A wheeled training stand has a rectangular base, 990 x 650 mm outside, and this member forms each of its long sides. Measured from the end that carries the stand's column, 40 x 60 mm end members (60 upright) are centred at 20 and 970 mm, and a cross member of the same section butts against the inner side at 215 mm. Castor pads under the corners are centred at 57 and 933 mm, 30 mm inboard of this member's centreline. At proof load the cross member pushes down with 6.5 kN and the near end member pulls up with 4.1 kN, which gives a bending moment of 0.97 kN m at the cross member. Two light tray ledges also butt against the inner side, centred at 358 and 828 mm. The base works among oil; 400 are needed a year.

The worst bending is upright and sits at the cross member, so I use rectangular tube on edge: 40 wide, 60 deep, 4 mm wall, in S355. Its section modulus is about 10,700 mm³, so 0.97 kN m gives about 91 MPa, which leaves room for twist from the inboard castors and for the welds.

The depth matches the end members, so all the tops and undersides lie flush for the pads and whatever stands on the base. Both ends are cut at 45 degrees, 990 mm on the outer side and 910 on the inner. The mitre closes the tube ends without caps and gives a weld all round the corner.

A closed tube traps hot air while it is welded, so a 5 mm vent goes through the underside at mid-length, where it does not collect drips. Sawing stock tube and MIG welding in a jig need no special tooling.

The part in CadQuery (millimetres):

```python
"""Long rail along x, its origin at the middle of its length and section; -Y is the base's outer side, +Z is up."""

import cadquery as cq

BASE_L = 990
RAIL_W, RAIL_H = 40, 60
RAIL_WALL, RAIL_R = 4, 6
VENT = 5  # lets the air out of each tube during welding
length = BASE_L

# square-ended tube, long enough to be mitred at both ends
blank = length + 2 * RAIL_W
bore = (
    cq.Workplane("XY")
    .box(blank, RAIL_W - 2 * RAIL_WALL, RAIL_H - 2 * RAIL_WALL)
    .edges("|X")
    .fillet(RAIL_R - RAIL_WALL)
)
tube = (
    cq.Workplane("XY")
    .box(blank, RAIL_W, RAIL_H)
    .edges("|X")
    .fillet(RAIL_R)
    .cut(bore)
)

# 45 degree mitres, full length along the -Y side
mid = (length - RAIL_W) / 2
mitre = (
    cq.Workplane("XY")
    .polyline([
        (-mid - RAIL_W, -RAIL_W),
        (mid + RAIL_W, -RAIL_W),
        (mid - RAIL_W, RAIL_W),
        (-mid + RAIL_W, RAIL_W),
    ])
    .close()
    .extrude(RAIL_H, both=True)
)
tube = tube.intersect(mitre)

# vent through the bottom wall
vent = (
    cq.Workplane("XY", origin=(0, 0, -RAIL_H / 2))
    .circle(VENT / 2)
    .extrude(2 * RAIL_WALL, both=True)
)

result = tube.cut(vent)
```
